A plough's steering yoke turns on an upright pin of 220 mm diameter, and the pin itself must neither turn nor drop. At the top it passes through a boss of 298 mm diameter and stands 32 mm above the boss's face; the fork plate round the boss lies 19 mm below that face and reaches 315 mm to each side of the pin's axis. Drag in the bushes tries to turn the pin with 36 kN m. The pin's head, the boss and the fork plate may be altered to suit. The keeper must come off with hand tools on a ship's deck, after years in sea water. Two are needed a year.

36 kN m is too much for screws in shear alone, so the keeper works as a key: a bar lying in a slot across the pin's head, its ends held between stops on the plate.

It is 560 mm long, inside the plate's width, and 100 mm wide. With the stops acting 230 mm from the axis, each end takes 36 / 0.46 = 78 kN. The slot's sides end 98 mm from the axis, 132 mm further in, and there that bends the bar with 10.3 kN m, or about 195 MPa in a section 100 by 32 mm. S355 holds that.

The thickness of 31.75 mm fills the slot flush with the pin's top.

Four 22 mm holes take M20 bolts. Two at 60 mm from the axis hang the pin from the keeper, and two at 130 mm hold the keeper to the boss. It is plain plate, plasma-cut and drilled, but its two long sides are cut with an allowance and milled to 100 mm. The slot and the gap between the stops are 100.5 mm wide, and a plasma cut through 32 mm of steel strays and leans by more than that play.

CAD program (OpenSCAD, mm):

```openscad
// King keeper.

$fn = 96;

eps = 0.01;

T32 = 31.75;
M20_CLEARANCE = 22;  // ISO 273 medium hole
KEEPER = [100, 560];
KEEPER_PCD = 260;
KING_PCD = 120;

// Two holes on the pitch circle, on the y axis
module bolt_pair(pcd) {
    for (side = [-1, 1])
        translate([0, side * pcd / 2, 0])
            cylinder(d = M20_CLEARANCE, h = T32 + 2 * eps, center = true);
}

difference() {
    cube([KEEPER[0], KEEPER[1], T32], center = true);
    bolt_pair(KING_PCD);
    bolt_pair(KEEPER_PCD);
}
```
